- Upper half of a quadcopter's folding front left arm; a cover closes it from below.
- Datum: the motor's axis, heights from the floor. x points outward along the arm, the leading edge is at -y.
- Hinge: upright 2 mm pin at (-69.9, -10.3), between jaws at 46.3 and 55.1. The arm folds 62.4° forward and stops on the fuselage both ways.
- A sprung plunger, nose radius 2.2, axis at 49, pushes at the pin from the fuselage with 32 to 53 N, with the arm open at 30° from +x toward +y. It must hold both end positions.
- Motor: three M1.6 on a 9 circle, above a light ring of 22.2 diameter that seats at 78.7.
- Light board below: 21.4 diameter, top at 74.4.
- Six leads, bundled to 2.1 mm, pass 3.2 mm from the pin.
- The rotor turns clockwise; its blades carry two pips.
- Load: 8 N at the rotor, 570 N mm at the pin.
- 100,000 a year, outdoors.

The arm must be light yet pass 570 N mm into a pin. I mould it in ABS as the roof of a hollow beam, 1.15 mm thick, parted along the twisted seam where the cover meets it. A spar along the leading edge leads into a root block, which brings the bending into the full 8.6 mm height of the knuckle.

The knuckle is about 9.2 mm across, with a bore for the pin that widens from 2.12 mm at the foot to 2.3 at the top. Two V notches take the plunger, each centred 4° past its stop, so the spring presses the arm home instead of leaving it loose. Above the notches part of the knuckle is cut back to a 4 mm core, and the leads wrap round that.

At the other end, a 25 mm pod has a 1.3 mm floor with holes for motor screws, lights and leads, and posts under it for the board. Three bosses along the arm and one of these posts take the cover's screws. Two pips on top match the clockwise blades.

The part in build123d (millimetres):

```python
"""Front left arm."""

import functools
import math
from build123d import *

ROTOR_X, ROTOR_Y = 92, 78
WALL = 1.2
ARM_T = 1.15
COVER_T = 1
HALF = 24  # half the fuselage's width at its waist
SHUT_OFF = 3  # lean of the edges at which a mould's halves shut on each other
HEADING = {"front": -30, "rear": 36}
ROOT_X = HALF + 0.05  # the root face butts on the waist band
HINGE_X, HINGE_Y = 26.3, {"front": -52, "rear": 18}
POD_D = 25
POD_SEAM = 72
POD_TOP = 80.5
ARM_RISE = {"front": 21, "rear": 19}
ARM_BANK = {"front": (20, 11), "rear": (34, 14)}  # at root and tip, leading edge up
ARM_TIP, ARM_TIP_HALF = -14, 8  # where the seam levels out for the pod
ARM_UP, ARM_DOWN, ARM_FLARE, ARM_CORNER = 3.4, 3.7, 0.9, 2.4
TOP_FIN = {"front": (-43, 0.5), "rear": (-54.5, -1.5)}  # x, y
FIN_HIGH = 5
PIP_D = 1.4
PIP_HIGH = 0.3
PIP_PITCH = 2.4
ARM_PIP = -17
PILOT = 1.1
BOSS = 3.2
COVER_SCREWS = {"front": [(-24, 0), (-46, 0), (-75, 5.3)], "rear": [(-25, 0), (-46, 0), (-74.5, 5.6), (-81.5, -2)]}
COVER_MATE = 1.3
POD_SCREW = 7.3
KNUCKLE_R, KNUCKLE_ROOM, KNUCKLE_Z = 4.6, 4.8, (46.4, 55)
BORE_D = 2.12
ROOT_BLOCK = [(2, 2.28), (4.5, 2.28), (8, 2.28), (17, -0.1)]  # along the leading edge from the pin, and how far ahead of that edge; the folded arm stops on it
ROOT_BLOCK_IN, ROOT_ROOF = 2, 2.8
SPAR = [(7, 2.3, 2.2), (15, 4.3, 1.6), (24, 4.3, 1.6), (36, 3.2, 2)]  # carries the block on inside the arm: how far from the pin, how far in from the leading edge its inner side lies, its height over the underside
NOTCH_APEX, NOTCH_FLANK, NOTCH_PAST, CAM_TOP = (2.9, 3.5), 23, 4, 51.4  # open and folded
BUNDLE_D, CORE_R, GALLERY_END, WRAP_R = 2.1, 2, 252, 3.2
POD_FLOOR = 78.7
POD_UNDER = 77.4
MOTOR_PCD = 9
MOTOR_HOLES, POD_LIGHTS, POD_LIGHT_R, LEAD_R = (60, 180, 300), (48, 128, 232, 312), 8.4, 8.3
POD_BOARD_Z = 73.6
BOARD_T = 0.8


def along(table, at):
    """The value of a polyline table at a place."""
    (a, u), (b, v) = next((pair for pair in zip(table, table[1:]) if at <= pair[1][0]), table[-2:])
    return u + (v - u) * (at - a) / (b - a)


def slope(degrees):
    return math.tan(math.radians(degrees))


def polar(r, degrees, x=0, y=0):
    return x + r * math.cos(math.radians(degrees)), y + r * math.sin(math.radians(degrees))


def inset(points, by):
    """A clockwise outline moved inward, with mitred corners."""
    out = []
    for a, b, c in zip([points[-1], *points], points, [*points[1:], points[0]]):
        n, m = (Vector(q[1] - p[1], p[0] - q[0]).normalized() for p, q in ((a, b), (b, c)))
        move = (n + m) * (by / (1 + n.dot(m)))
        out.append((b[0] + move.X, b[1] + move.Y))
    return out


def facets(sections):
    """A ruled loft through polygons."""
    return Solid.make_loft([Wire.make_polygon(points) for points in sections], ruled=True)


def place(axis, u, v, w):
    """The point (u, v) of an outline that stands at w along the axis."""
    return {"x": (w, u, v), "y": (u, w, v), "z": (u, v, w)}[axis]


def prism(axis, outline, start, end, taper=0):
    """An outline drawn along an axis; a clockwise one narrows by taper on its way."""
    if taper:
        return facets([[place(axis, *p, start) for p in outline], [place(axis, *p, end) for p in inset(outline, taper)]])
    return Solid.extrude(Face(Wire.make_polygon([place(axis, *p, start) for p in outline])), place(axis, 0, 0, end - start))


def rib(u0, u1, v0, v1, start, end, draft=0.7, axis="z"):
    """A block that is as given at its end and grows by its draft toward its start."""
    (u0, u1), (v0, v1) = sorted((u0, u1)), sorted((v0, v1))
    return prism(axis, [(u0, v0), (u0, v1), (u1, v1), (u1, v0)], end, start, -abs(end - start) * slope(draft))


def post(u, v, d, start, end, draft=0.7, axis="z"):
    """A boss or core pin that is d across at its end and grows by its draft toward its start."""
    plane, length = Plane(place(axis, u, v, end), z_dir=place(axis, 0, 0, start - end)), abs(end - start)
    return Solid.make_cone(d / 2, d / 2 + length * slope(draft), length, plane) if draft else Solid.make_cylinder(d / 2, length, plane)


def pilot(u, v, mouth, floor, d=PILOT, axis="z"):
    """The cored hole for a thread-forming screw."""
    return post(u, v, d - 0.04, mouth, floor, 0.6, axis)


def to_arm(kind, x, y):
    """A place of the aircraft's left side in its arm's coordinates."""
    return tuple(Vector(x - ROTOR_X, y - math.copysign(ROTOR_Y, HEADING[kind])).rotate(Axis.Z, -HEADING[kind]))[:2]


def arm_half(kind, x):
    """Half the arm's width; the leading edge runs through the hinge's axis."""
    hinge = to_arm(kind, HINGE_X, HINGE_Y[kind])
    return along([(hinge[0], -hinge[1]), (ARM_TIP, ARM_TIP_HALF)], x)


def arm_rows(kind, wall=0):
    """Stations from root to pod, each as its leading and its trailing edge: x, y, and the heights of seam, top and underside."""
    skew, (root_bank, tip_bank) = slope(HEADING[kind]), map(slope, ARM_BANK[kind])
    root = (ROOT_X + wall * 1.3 - ROTOR_X) / math.cos(math.radians(HEADING[kind]))
    rows = []
    for at, flare in ((root, 1 - wall * 0.5), (root + 6 - wall * 1.3, 0)):
        row = []
        for side in (-1, 1):
            x = at
            for _ in range(3):
                y = side * (arm_half(kind, x) + flare * ARM_FLARE * (side > 0) - wall)
                x = at + skew * y
            z = POD_SEAM + (x - ARM_TIP) * slope(ARM_RISE[kind]) - y * root_bank
            row.append((x, y, z, z + ARM_UP + flare * ARM_FLARE - wall * 1.2, z - ARM_DOWN - flare * ARM_FLARE + wall * 1.2))
        rows.append(row)
    half = ARM_TIP_HALF - wall
    rows.append([(ARM_TIP, y, POD_SEAM, POD_SEAM + ARM_UP - y * tip_bank - wall * 1.1, POD_SEAM - ARM_DOWN - y * tip_bank + wall * 1.1) for y in (-half, half)])
    rows.append([(-2, y, POD_SEAM, POD_SEAM + 5.6 - y * 0.1 - wall * 1.1, POD_SEAM - 2.4 - y * 0.05 + wall * 1.1) for y in (-half + 0.4, half - 0.4)])
    return rows


@functools.cache
def arm_skin(kind, side, wall=0):
    """The blade of the arm above (1) or below (-1) its seam."""
    sections = []
    for k, row in enumerate(arm_rows(kind, wall)):
        seam, face = ([Vector(x, y, z) for x, y, z in ((e[0], e[1], e[column]) for e in row)] for column in (2, 3 if side > 0 else 4))
        across, up = (face[1] - face[0]) / (row[1][1] - row[0][1]), Vector(0, 0, side)
        seam = [p - up * bool(wall) for p in seam]
        face = [p + Vector(slope(1.5) * (k == 0) * (p - q).length, 0, 0) + across * way * 0.25 for p, q, way in zip(face, seam, (1, -1))]
        knee = [q + (p - q) * (0.55 if wall else 0.3) for p, q in zip(face, seam)]
        flat = [p + (face[1] - face[0]).normalized() * way * (ARM_CORNER - wall * 0.7) for p, way in zip(face, (1, -1))]
        sections.append(Wire([Edge.make_line(seam[0], knee[0]), Edge.make_bezier(knee[0], face[0], flat[0]), Edge.make_line(*flat),
                              Edge.make_bezier(flat[1], face[1], knee[1]), Edge.make_line(knee[1], seam[1]), Edge.make_line(seam[1], seam[0])]))
    return Solid.make_loft(sections, ruled=True)


def stadium(u, v, length, width, upright=False):
    """Outline of a small slot with chamfered ends."""
    a, b, c = length / 2, width / 2, width * 0.3
    points = [(-a, b - c), (c - a, b), (a - c, b), (a, b - c), (a, c - b), (a - c, -b), (c - a, -b), (-a, c - b)]
    return [(u + q, v - p) if upright else (u + p, v + q) for p, q in points]


def spin(kind, hand):
    """1 if the rotor turns anticlockwise, seen from above; diagonal partners match."""
    return hand if kind == "rear" else -hand


def arm_seam(kind, x, y, column=2):
    """Height of the seam between arm and cover; column 3 gives the top, 4 the underside."""
    rows, low, high = arm_rows(kind), -1, 1
    a, b = next((a, b) for a, b in zip(rows, rows[1:]) if x < along([(e[1], e[0]) for e in b], y))
    for _ in range(30):
        t = (low + high) / 2
        edges = [[p + (q - p) * t for p, q in zip(e, f)] for e, f in zip(a, b)]
        low, high = (t, high) if along([(e[1], e[0]) for e in edges], y) < x else (low, t)
    return along([(e[1], e[column]) for e in edges], y)


def edge_slant(kind):
    """How far the leading edge turns from the arm's axis."""
    return math.degrees(math.atan(arm_half(kind, 0) - arm_half(kind, 1)))


def fold_angle(kind):
    """The arm is folded when its leading edge lies along the fuselage, against the stop."""
    return round(90 + HEADING[kind] + edge_slant(kind), 1)


def at_pin(kind, turn=0):
    """The hinge's axis in the arm's coordinates."""
    return Location((*to_arm(kind, HINGE_X, HINGE_Y[kind]), 0), (0, 0, turn))


def by_pin(kind, u, v):
    """A place u along the leading edge from the hinge's axis, and v behind that edge."""
    return tuple((at_pin(kind, edge_slant(kind)) * Location((u, v))).position)[:2]


def root_block(kind, grow=0):
    """A knee that leads the arm's bending into the whole height of the knuckle."""
    (_, _), (knee, _), _, (end, _) = ROOT_BLOCK
    lower = [(0, KNUCKLE_Z[0]), (knee, KNUCKLE_Z[0] + 0.1), (end, arm_seam(kind, *by_pin(kind, end, ROOT_BLOCK_IN), 4) + 2.5)]
    sections = []
    for u, ahead in ROOT_BLOCK:
        low = max(along(lower, u), KNUCKLE_Z[0]) - 3 * grow
        top = arm_seam(kind, *by_pin(kind, u, ROOT_BLOCK_IN), 3) + 0.1 if u < end else arm_seam(kind, *by_pin(kind, u, 0)) + 0.9
        lean, edge = (top - low) * slope(-SHUT_OFF if grow else 0.7), top - 0.7
        outline = [(lean - ahead - grow, low), (-ahead - grow, edge), *(((0.7 - ahead, top), (ROOT_BLOCK_IN, top)) if not grow else ((ROOT_BLOCK_IN, edge),)), (ROOT_BLOCK_IN - abs(lean), low)]
        sections.append([(*by_pin(kind, u + (z - top) * slope(1) * (u == end), v), z) for v, z in outline])
    return facets(sections)


def root_pocket(kind):
    """Cores the root block out from below."""
    roof = arm_seam(kind, *by_pin(kind, KNUCKLE_R, 0)) + 0.2
    return rib(KNUCKLE_R, ROOT_BLOCK[2][0] + 1.5, -0.5, 0.4, 44, roof, 0.6).moved(at_pin(kind, edge_slant(kind)))


def jaw_room(kind, grow=0):
    """Round the knuckle and the upper jaw; it opens upward from the leads' gallery."""
    low = CAM_TOP - 1
    return post(*by_pin(kind, 0, 0), 2 * (KNUCKLE_ROOM + grow), 64, low, SHUT_OFF)


def gallery(kind, grow=0):
    """The leads' way round the knuckle's core, open at the top, with a ramp down into the arm."""
    far, top = 2 * KNUCKLE_R, KNUCKLE_Z[1] + 2
    plan = [(0, 0), polar(far, GALLERY_END), (-far, -1), (-far, far), (far, far), (far, CORE_R), (0, CORE_R)]
    ramp = prism("y", [(0.2, CAM_TOP + 0.1), (far, CAM_TOP + 0.1), (far, CAM_TOP - far / 2)], CORE_R + 0.02 - grow, far)
    room = prism("z", inset(plan, -grow), CAM_TOP - grow, top, (CAM_TOP - top) * slope(SHUT_OFF + 1 if grow else 0.6)).fuse(ramp.translate((0, 0, -grow)))
    return (room - post(0, 0, 2 * CORE_R - 2 * grow, CAM_TOP - 1, top)).moved(at_pin(kind))


def notch(kind, apex, turn):
    """A V for the plunger's nose."""
    reach = 2 * KNUCKLE_R
    outline = [(apex, 0), polar(reach, 90 - NOTCH_FLANK, apex), polar(reach, NOTCH_FLANK - 90, apex)]
    return prism("z", outline, CAM_TOP + 0.05, KNUCKLE_Z[0] - 1, -0.06).moved(at_pin(kind, 180 - HEADING[kind] + turn))


def knuckle(kind):
    (low, high), (x, y) = KNUCKLE_Z, by_pin(kind, 0, 0)
    notches = [notch(kind, apex, turn) for apex, turn in zip(NOTCH_APEX, (-NOTCH_PAST, fold_angle(kind) + NOTCH_PAST))]
    return post(x, y, 2 * KNUCKLE_R - 0.1, high, low, 0.6).cut(gallery(kind), *notches)


def pips(kind, hand):
    """Tell which blades go on this arm."""
    places = [(ARM_PIP - PIP_PITCH * k, 0) for k in range(1 + (spin(kind, hand) < 0))]
    return [pip(x, y, arm_seam(kind, x, y, 3)) for x, y in places]


def pip(x, y, z):
    return post(x, y, PIP_D, z - 0.5, z + PIP_HIGH + 0.1, 10)


def fin(kind, x, y, way, chord, high):
    """A lug that stands on the arm, or hangs under it."""
    z = arm_seam(kind, x, y) + way * (ARM_UP if way > 0 else ARM_DOWN)
    rise, bank = slope(ARM_RISE[kind]), slope(sum(ARM_BANK[kind]) / 2)
    levels = [(-1.1, 1, 2, chord / 2), (high * 0.65, 0.3, 1.5, chord * 0.34), (high, 0, 0.8, chord * 0.16)]  # height, share of the arm's slant, half sizes
    return facets([[(u, v, z + way * up + slant * ((u - x) * rise - (v - y) * bank)) for u, v in stadium(x, y, 2 * b, 2 * a, True)] for up, slant, a, b in levels])


def arm_rib(kind, way, stations):
    """A rib along the arm. Each station is its share of the length and its corners: inward from the leading (1) or trailing (-1) edge, or from the other if negative; then a height over seam (2), top (3) or underside (4)."""
    root, tip = (row[::way] for row in arm_rows(kind)[1:3])
    sections = []
    for k, (share, corners) in enumerate(stations):
        edge, other = ([p + (q - p) * share for p, q in zip(a, b)] for a, b in zip(root, tip))
        lean, section = 0.03 * ((k == len(stations) - 1) - (k == 0)), []
        for by, column, up in corners:
            x, y, *heights = (p + (q - p) * (by / abs(other[1] - edge[1]) % 1) for p, q in zip(edge, other))
            z = heights[column - 2] + up
            section.append((x + lean * (z - heights[0]), y, z))
        sections.append(section)
    return facets(sections)


def arm_ribs(kind):
    """A spar from the root block along the leading edge and a tongue along the trailing one, which locate the cover; a thicker roof at the root."""
    tongue = lambda width, lift: [(1.9, 4, 2.7), (width, 4, lift), (width + 0.1, 3, -0.8), (1.7, 3, -0.9), (0.95, 2, 1.2)]
    roof = lambda depth, width: [(1.05, 3, -depth), (width - 4, 3, -depth), (width, 3, -0.85), (1.7, 3, -0.85)]
    lane = rib(-6, 6, ROOT_BLOCK_IN + 0.1, WRAP_R + BUNDLE_D, 40, 62, 0.6).moved(at_pin(kind))
    start = arm_rows(kind)[1][0][0]
    spar = [((by_pin(kind, u, 0)[0] - start) / (ARM_TIP - start), tongue(width, lift)) for u, width, lift in SPAR]
    return [arm_rib(kind, 1, [*spar, (0.8, tongue(2.7, 2.7))]),
            arm_rib(kind, -1, [(0.15, tongue(2.7, 2.7)), (0.8, tongue(2.7, 2.7))]),
            arm_rib(kind, 1, [(-0.05, roof(ROOT_ROOF, 10)), (0.2, roof(ROOT_ROOF, 12)), (0.5, roof(1.2, 12))]) - lane]


kind = "front"
hand = 1

hinge, (low, high), r = by_pin(kind, 0, 0), KNUCKLE_Z, POD_D / 2
screws = [(x, y, arm_seam(kind, x, y) - COVER_MATE) for x, y in COVER_SCREWS[kind]]
bosses = [post(x, y, BOSS, z + 8, z, 1) for x, y, z in screws]
with BuildPart() as part:
    add(arm_skin(kind, 1))
    add([fin(kind, *TOP_FIN[kind], 1, 7.5, FIN_HIGH), *pips(kind, hand)])
    add(post(0, 0, POD_D - 0.2, POD_SEAM, POD_TOP))
    # hollow, with bosses for the cover
    add(arm_skin(kind, 1, ARM_T).cut(*bosses), mode=Mode.SUBTRACT)
    add([boss & rib(x - 3, x + 3, y - 3, y + 3, z - 1, z + COVER_MATE + 1, 0) for boss, (x, y, z) in zip(bosses, screws)])
    add(arm_ribs(kind))
    add([pilot(x, y, z - 1, z + 3.6) for x, y, z in screws], mode=Mode.SUBTRACT)
    # root block and knuckle, with room for the yoke's jaws
    add([post(*hinge, 2 * KNUCKLE_ROOM, CAM_TOP, 42, 0), jaw_room(kind)], mode=Mode.SUBTRACT)
    add(root_block(kind).cut(jaw_room(kind) & rib(-100, 0, -20, 0, high, 64, 0), post(*hinge, 2 * KNUCKLE_R - 1, 64, 42, 0)))
    add(knuckle(kind))
    add([post(*hinge, BORE_D, high + 1, low - 0.1, 0.55), post(*hinge, BORE_D, high + 0.1, high - 0.4, 20), root_pocket(kind)], mode=Mode.SUBTRACT)
    # pod: seat of the light ring above the floor, room for its board below
    add([post(0, 0, 2 * (r - WALL - 0.1), POD_TOP + 1, POD_FLOOR, 1), post(0, 0, 2 * (r - COVER_T - 0.2), POD_SEAM - 0.5, POD_UNDER, 1)], mode=Mode.SUBTRACT)
    rests = [(POD_SCREW, 0, BOSS), (0, POD_LIGHT_R, 1.6), (0, -POD_LIGHT_R, 1.6)]
    add([post(x, y, d, POD_UNDER + 0.1, POD_BOARD_Z + BOARD_T, 1) for x, y, d in rests])
    add(pilot(POD_SCREW, 0, POD_BOARD_Z, POD_UNDER + 0.4), mode=Mode.SUBTRACT)
    with BuildSketch(Plane.XY.offset(POD_UNDER - 0.01)):  # holes for shaft, motor screws, light and leads
        Circle(2)
        with Locations(*[polar(MOTOR_PCD / 2, a) for a in MOTOR_HOLES]):
            Circle(0.9)
        with Locations(*[polar(POD_LIGHT_R, a) for a in POD_LIGHTS]):
            Circle(1.8)
        with Locations((-LEAD_R, 0)):
            SlotOverall(4.4, 2.2, rotation=90)
    extrude(amount=2, mode=Mode.SUBTRACT)
    if hand < 0:
        mirror(about=Plane.XZ, mode=Mode.REPLACE)

result = part.part
```
